The fixed end of a hoist chain hangs from the top plate of a sheet store. The part between the two also levels the load.

- Its upper seat is the top of a force-measuring washer, bore 12.5, over a 13.5 mm hole in the plate.
- The chain's last pin, 5.1 mm thick, lies 350 mm below that seat. The link's side plates leave 13.6 mm between them.
- The lift carriage closes round the part in a slot 28 mm wide. A wheel on it comes to 17 mm below the pin's middle.
- The chain pulls with 3.3 kN, and 4.75 kN at most.
- The fitter must be able to raise or lower the carriage by 12 mm. The carriage moves half as far as the pin.
- 40 a year.

A long threaded bar meets all of this: it fits the washer, passes the slot and adjusts with a nut. I make it from 12 mm 42CrMo4 bar, threaded and cross-drilled, then zinc plated.

At 12 mm it also fits between the link's plates, so the chain's own pin goes through a 5.2 mm hole and no fork or clevis is needed. The pin keeps the bolt from turning under the nut. The hole leaves about 53 mm² of steel, and 4.75 kN gives 90 MPa there.

The bar ends 7.5 mm below the pin, 9.5 mm short of the wheel; a pin lowered by more than that needs a lower top limit for the lift. Levelling by 12 mm means moving the pin 24 mm either way. With 405 mm of length and 80 mm of M12 thread, there are about 32 mm of thread below the seat and 33 mm above a lock nut, so both directions keep a reserve.

The part in CadQuery (millimetres):

```python
"""Anchor bolt. Hangs from the head plate and takes the chain's dead end; the connecting link in its eye, at the origin, keeps it from turning."""

import cadquery as cq

LEAD_IN = 0.5
ANCHOR_BOLT = dict(d=12, long=405, thread=80, end=7.5, eye=5.2)  # its nut levels the arm by 12 either way

bolt = (
    cq.Workplane("XY", origin=(0, 0, -ANCHOR_BOLT["end"]))
    .circle(ANCHOR_BOLT["d"] / 2)
    .extrude(ANCHOR_BOLT["long"])
    .faces(">Z")
    .edges()
    .chamfer(LEAD_IN)
)
eye = cq.Workplane("XZ").circle(ANCHOR_BOLT["eye"] / 2).extrude(ANCHOR_BOLT["d"], both=True)

result = bolt.cut(eye)
```
